A spraying drone stands on two of these, one along each side. Its full mass is 99 kg, and a hard landing doubles the load: 485 N at each of four feet.

The part lies in one plane, which leans inward by 13.5°. In that plane, measure x from mid-length and y up from the line through the feet. Rubber feet with a 26.2 mm bore, each 80 mm long, sit at x = ±286, y = 0. At both ends the part enters a cast joint with a 26.3 mm bore, centred at x = ±394, y = 174.5, and may fill half of its 62 mm length. There it must point upward and inward, 30° from the plane's upright. The legs start in the same joints.

Between the feet the part must rise clear of stubble, by about 100 mm. It gets wet with crop chemicals and scraped by stones. 2,000 a year.

One bent tube does it all, without joints near the ground. The bores ask for 26 mm outside; with a 1.5 mm wall its section modulus is 669 mm³. The worst place is the outer knee, at x = 417, 131 mm beyond the foot: 485 N x 131 mm / 669 mm³ = 95 MPa. Aged 6061 yields at about 240 MPa.

Every bend has the same radius of 58 mm, so one bending die serves. The outer fibre then stretches by 13 / 58 = 22 %, which only soft tube bears. So the tube is bent soft over a mandrel, then solution-treated, aged to T6 and powder coated.

The middle rises to 99 mm. Between the bends beside each foot about 100 mm stay straight, enough for the 80 mm rubber. The ends are plain and stop at the joints' centres, where they can be glued.

The part in FreeCAD (millimetres):

```python
"""Skid."""

import math
import FreeCAD as App
import Part
from FreeCAD import Vector


def sin(angle):
    return math.sin(math.radians(angle))


def cos(angle):
    return math.cos(math.radians(angle))


LEG_D = 26
LEG_WALL = 1.5
LEG_BEND = 58  # the tightest bend that the soft tube bears
LEG_RAKE = 30
KNEE = Vector(422, 126, 0)
LEG_WAY = Vector(-sin(LEG_RAKE), cos(LEG_RAKE), 0)
TEE_AT = KNEE + LEG_WAY * 56
SKID_HALF = [(130, 99), (210, 0), (380, 0), (KNEE.x, KNEE.y), (TEE_AT.x, TEE_AT.y)]
SKID_PATH = [*[(-x, y) for x, y in SKID_HALF[::-1]], *SKID_HALF]
corners = [Vector(x, y, 0) for x, y in SKID_PATH]
radius = LEG_BEND
d = LEG_D
wall = LEG_WALL

edges = []
start = corners[0]
for before, corner, after in zip(corners, corners[1:], corners[2:]):
    back = (before - corner).normalize()
    ahead = (after - corner).normalize()
    half = back.getAngle(ahead) / 2
    setback = radius / math.tan(half)
    bend_start = corner + back * setback
    bend_end = corner + ahead * setback
    bend_mid = corner + (back + ahead).normalize() * (radius / math.sin(half) - radius)
    edges.append(Part.LineSegment(start, bend_start).toShape())
    edges.append(Part.Arc(bend_start, bend_mid, bend_end).toShape())
    start = bend_end
edges.append(Part.LineSegment(start, corners[-1]).toShape())
path = Part.Wire(edges)


def rod(r):
    """A solid round bar of radius r along the path."""
    profile = Part.Wire([Part.Circle(corners[0], corners[1] - corners[0], r).toShape()])
    return path.makePipeShell([profile], True, False)


tube = rod(d / 2).cut(rod(d / 2 - wall))

result = tube
Part.show(result)
```
